A racing quadcopter's camera sits between two guard sides; this is the right one. Positions are distance from the centre line, then ahead (+) or behind (−) centre, then height above the frame.

- Foot: M3 screw from below at 12 / +35.5, reaching 6 mm up.
- Spacers, 5 mm across, end 9.5 mm from the centre line at +16.0 / 29.5 and −13.7 / 25.1, with M3 screws from outside.
- Camera: 19 mm wide, pivot at +36 / 23.2, M2 × 5 screw on a wave washer 5 mm across. It slides in from the front and needs stops at 0° and 50° up.
- Rear: a bracket's face 9 mm from the centre line, with an M2 × 10 screw at −35.5 / 22.3. The bracket's flat top lies under the side from −33.5 / 19.5 to −37.3 / 19.0; the side's flat underside, 0.05 mm above it, must keep it from turning.
- Top edge: M2 holes for a canopy or fin, square to the edge, at 12 / +20.9 / 33.8 and 12 / −22.1 / 27.3.
- Electronics below it reach 20 mm high between +20 and −20, and 19 mm on to −31.
- Load: 35 N from any side, up to 36 mm high.
- 1,500 a year.

Threads in an edge and 35 N on a slim leg call for metal, so I mill the side from 7075 plate, 5.5 mm thick with its inner face 9 mm out. A 4 mm plate would let the foot's M3 hole break through its outer face.

A front leg rises to a cheek round the camera, and a rail runs back over the electronics, at least 0.8 mm above them. The leg's neck is 4.2 mm wide: 35 N at 36 mm height gives about 65 MPa there, far below yield.

The camera is wider than the 18 mm between the sides, so a recess 0.55 mm deep, open to the nose, lets it slide in. The recess's two rear edges are the tilt stops. A slanted pocket 3 mm deep lets the short M2 screw reach the camera.

The spacers sit 0.5 mm deep in 5.1 mm seats, which locate them. The rear screw's head is sunk 2.2 mm. A window and a slot also pierce the plate.

The side stops the bracket from turning one way only. The rail's end is rounded 3 mm about the rear screw, so its flat underside ends right below that screw, at −35.1 / 19.3. The bracket's lower end can swing forward no more than about 2°, but backward only its own screw to the frame holds it. The end's lower corner must be rounded 0.8 mm instead, which carries the flat on to −37.2 / 19.0 and stops the bracket both ways.

The model, in build123d:

```python
"""Cage side right.

x runs from the frame's centre to the rear, so places ahead are minus; y is the height above the frame.
The finished side's inner face is at z = 0, 9 mm from the centre line, and its outer face at z = -5.5.
"""

import functools
import math
from build123d import *

FOOT_X, FOOT_Y = 12, 35.5
M3_CLEAR = 3.2
M2_CLEAR = 2.2
CAGE_IN, SIDE_T, CAGE_CHAMFER = 9, 5.5, 0.6
HINGE = (FOOT_Y, 22.3)
RAIL_SLOPE, RAIL_END_R, RAIL_H = 8.5, 3, 7.2
POST_S = (22, 52)
POST_DROP = 3.5
POST_D = 5
POST_SEAT, POST_SINK = POST_D + 0.1, 0.5  # the posts' ends sit in the sides
RAIL_SLOT = (27, 47, 2.5)
RAIL_HOLE_S = (14, 57.5)
NOSE, BROW_S, FOOT_H = (-49.2, 20.5), 75.3, 7.5
PIVOT = (-36, 23.2)
SCREW_POCKET_W, SCREW_POCKET_L, SCREW_POCKET_ANGLE, SCREW_POCKET_DEPTH = 5.2, 8, 228, 3
HINGE_BORE, HINGE_BORE_DEPTH = 4.2, 2.2
CAMERA_W = 19
CAMERA_H = 16.5
CAMERA_PLATE = 2.5
TILT_MAX = 50
CAMERA_PLAY = 0.1
STOP_DEPTH = (CAMERA_W + CAMERA_PLAY) / 2 - CAGE_IN


def polar(r, angle, about=(0, 0)):
    return about[0] + r * math.cos(math.radians(angle)), about[1] + r * math.sin(math.radians(angle))


def turned(x, y, angle, about=(0, 0)):
    return polar(y, angle + 90, polar(x, angle, about))


def on_rail(forward, drop):
    """A place on the cage rail: forward of the rear hinge, below the top edge."""
    return turned(-forward, RAIL_END_R - drop, -RAIL_SLOPE, HINGE)


def on_camera(front, up, tilt):
    return turned(-front, up, -tilt, PIVOT)


def outline(corners):
    """A face through corners (x, y) or (x, y, radius)."""
    edges, ends = [], []
    for before, corner, after in zip(corners[-1:] + corners[:-1], corners, corners[1:] + corners[:1]):
        at = Vector(corner[:2])
        if len(corner) < 3:
            ends.append((at, at))
            continue
        back, on = (Vector(before[:2]) - at).normalized(), (Vector(after[:2]) - at).normalized()
        half = math.acos(back.dot(on)) / 2
        run, rise = corner[2] / math.tan(half), corner[2] / math.sin(half) - corner[2]
        ends.append((at + back * run, at + on * run))
        edges.append(Edge.make_three_point_arc(ends[-1][0], at + (back + on).normalized() * rise, ends[-1][1]))
    edges += [Edge.make_line(a[1], b[0]) for a, b in zip(ends, ends[1:] + ends[:1]) if (a[1] - b[0]).length > 1e-5]
    face = Face(Wire.combine(edges)[0])
    return face if face.normal_at().Z > 0 else -face


POSTS = [on_rail(s, POST_DROP) for s in POST_S]
SCREW_POCKET_END = polar(SCREW_POCKET_L, SCREW_POCKET_ANGLE, PIVOT)
RAIL_SLOT_ENDS = [on_rail(s, POST_DROP) for s in RAIL_SLOT[:2]]


def slot(start, end, width):
    with BuildSketch() as sketch:
        SlotArc(Edge.make_line(start, end), width)
    return sketch.face()


def side_outline():
    end = 2 * RAIL_END_R
    return outline([
        (-FOOT_Y - 3.2, 0, 0.8), (-FOOT_Y + 3, 0, 0.8), (-FOOT_Y + 3, FOOT_H, 0.8), (-37.8, FOOT_H, 1.6), (-40.2, 12.3, 2),
        (-32.5, 21, 4), (-26.2, 22, 2), (*on_rail(58.5, RAIL_H), 2.5), (*on_rail(18, RAIL_H), 6), (*on_rail(13, end), 6),
        (*on_rail(-RAIL_END_R, end), RAIL_END_R), (*on_rail(-RAIL_END_R, 0), RAIL_END_R), (*on_rail(BROW_S, 0), 4), (*NOSE, 4)])


def side_window():
    return outline([(-39.2, 28.2, 1.1), (-32, 25.3, 2), (-28.8, 25.3, 1.5), (-24.6, 31, 1.1), (-36, 32.7, 1.5)])


def stop_recess():
    """The camera slides in from the nose along this recess; the back of its plate meets the two rear edges at the ends of the tilt"""
    reach, middle, mouth = CAMERA_H / 2 + 1, TILT_MAX / 2, NOSE[0] - 3
    low, high = PIVOT[1] - reach, PIVOT[1] + reach
    return outline([
        on_camera(-CAMERA_PLATE / math.cos(math.radians(middle)), 0, middle), (*on_camera(-CAMERA_PLATE, reach + 1, TILT_MAX), 1.6),
        (PIVOT[0] + reach / 2, high, 4), (mouth, high, 1.6), (mouth, low, 1.6), (*on_camera(-CAMERA_PLATE, -reach, 0), 1.6)])


def upright_hole(at, direction, diameter, depth):
    """A hole in a cage plate's edge, in line with the feet."""
    return Solid.make_cylinder(diameter / 2, depth, Plane((*at, FOOT_X - CAGE_IN), z_dir=(*direction, 0)))


@functools.cache
def make_cage_side_left():
    with BuildPart() as side:
        extrude(side_outline(), SIDE_T)
        chamfer(side.edges().group_by(Axis.Z)[-1], CAGE_CHAMFER)
        extrude(side_window(), SIDE_T, mode=Mode.SUBTRACT)
        extrude(slot(*RAIL_SLOT_ENDS, RAIL_SLOT[2]), SIDE_T, mode=Mode.SUBTRACT)
        extrude(stop_recess(), STOP_DEPTH, mode=Mode.SUBTRACT)
        extrude(Pos(Z=SIDE_T) * slot(PIVOT, SCREW_POCKET_END, SCREW_POCKET_W), SCREW_POCKET_DEPTH, dir=(0, 0, -1), mode=Mode.SUBTRACT)
        with Locations(*[Plane((*at, 0), z_dir=(0, 0, -1)) for at in POSTS]):
            CounterBoreHole(M3_CLEAR / 2, POST_SEAT / 2, POST_SINK)
        with Locations(PIVOT):
            Hole(M2_CLEAR / 2)
        with Locations((*HINGE, SIDE_T)):
            CounterBoreHole(M2_CLEAR / 2, HINGE_BORE / 2, HINGE_BORE_DEPTH)
        add(upright_hole((-FOOT_Y, 0), (0, 1), 3, FOOT_H + 1), mode=Mode.SUBTRACT)
        for s in RAIL_HOLE_S:  # M2 for a canopy or fin
            add(upright_hole(on_rail(s, 0), polar(1, -90 - RAIL_SLOPE), 2, RAIL_H + 1), mode=Mode.SUBTRACT)
    return side.part


result = mirror(make_cage_side_left(), Plane.XY)
```
